Each craft takes two of these, so 140,000 a year. The propeller hangs under a motor and turns anticlockwise seen from above, pushing air down.

Datum is the motor's seat, a flat face 14 mm across that looks downward. A spigot 4 mm across stands 2 mm out of it. Two M2 threads lie 4.5 mm either side of the axis, 3.7 mm deep; the screws are M2 × 6, put in from below.

It must lift 1.1 N at 9,200 rpm for a whole flight, on at most 14 mN m, and 2.2 N at 13,000 rpm in gusts, on at most 21 mN m. The nearest fixed part stands 72.9 mm from the axis. Expect dew, grass and the odd knock.

Hover thrust on little power wants a large, slow disc; at a set speed, less power is also less torque. Two blades of 67.5 mm radius use the room and still leave 5 mm to the nearest part.

The pitch angle falls from 24° at 20 mm radius to 10° at the tip, which gives 71 to 78 mm of advance a turn from 28 mm radius outward. Seen from above, the blade is widest at 20 mm, 16 mm, and tapers to 4 mm. In a gust, 1.1 N acting 42 mm out bends the root, 10.6 × 1.9 mm with thinner edges, to about 12 MPa; the blade's outward pull, about 75 N, adds 5 MPa. Injection-moulded PA6-GF30 carries that.

The blades thin from 2 to 1 mm, and their edges keep a 0.8 mm land so that the melt fills them.

The hub is 15 mm across and 3.2 mm thick, which leaves 2.8 mm of each screw in the motor. A 4.05 mm bore centres it on the spigot, so the two 2.2 mm screw holes can be loose.

CAD program (CadQuery, mm):

```python
"""Propeller CCW. Drawn with the motor's seat at z = 50.2 and the rotor's axis on z; up is +z."""

import math
import cadquery as cq

DRAFT = 1
SEAT_Z = 50.2
SPIGOT_D = 4
PROP_HUB_D, PROP_HUB_H, PROP_SCREW_AT = 15, 3.2, 4.5
BLADE_LAND = 0.8  # the blades' edges are as thick as the melt needs
BLADE = [  # radius, leading edge, trailing edge, pitch angle, thickness
    (5.8, 3.6, -3.6, 6, 2), (9, 4.6, -6, 15, 1.9), (13, 6, -8.4, 23, 1.7), (20, 7.6, -8.6, 24, 1.6), (28, 8, -7.8, 22, 1.5),
    (37, 7.5, -6.8, 18, 1.4), (46, 6.5, -5.8, 15, 1.3), (54, 5.2, -5, 13, 1.2), (61, 3.8, -4.5, 11, 1.1), (65, 2.6, -3.9, 10, 1), (67.5, 0.8, -3.2, 10, 1)]


def lean(height, angle=DRAFT):
    return abs(height) * math.tan(math.radians(angle))


def blade_section(r, lead, trail, pitch, thick, hand):
    """A cambered section with a land at each edge."""
    mid, slope = SEAT_Z - PROP_HUB_H / 2, math.tan(math.radians(pitch))

    def spot(f, dz):
        y = lead + (trail - lead) * f
        return cq.Vector(r, hand * y, mid + y * slope + dz)

    camber, land = 0.035 * (lead - trail) * min(1, (r - BLADE[0][0]) / 8), BLADE_LAND / 2
    shape = ((0, 0), (0.15, 0.72), (0.4, 1), (0.7, 0.7), (1, 0))
    skins = [
        cq.Edge.makeSpline(
            [spot(f, camber * k + side * (land + (thick / 2 - land) * k)) for f, k in shape],
            parameters=[f for f, _ in shape],
        )
        for side in (1, -1)
    ]
    return cq.Wire.assembleEdges([
        skins[0],
        cq.Edge.makeLine(spot(1, land), spot(1, -land)),
        skins[1],
        cq.Edge.makeLine(spot(0, -land), spot(0, land)),
    ])


def propeller(hand):
    """135 mm, 76 mm pitch. hand 1 turns anticlockwise from above."""
    blade = cq.Workplane(obj=cq.Solid.makeLoft([blade_section(*row, hand) for row in BLADE]))
    hub = (
        cq.Workplane("XY", origin=(0, 0, SEAT_Z - PROP_HUB_H))
        .circle(PROP_HUB_D / 2 + lean(PROP_HUB_H))
        .extrude(PROP_HUB_H, taper=DRAFT)
        .faces(">Z")
        .workplane(origin=(0, 0, SEAT_Z))
        .pushPoints([(0, 0)])
        .hole(SPIGOT_D + 0.05)
        .pushPoints([(0, PROP_SCREW_AT), (0, -PROP_SCREW_AT)])
        .hole(2.2)
    )
    return hub.union(blade).union(blade.rotate((0, 0, 0), (0, 0, 1), 180))


result = propeller(1)
```
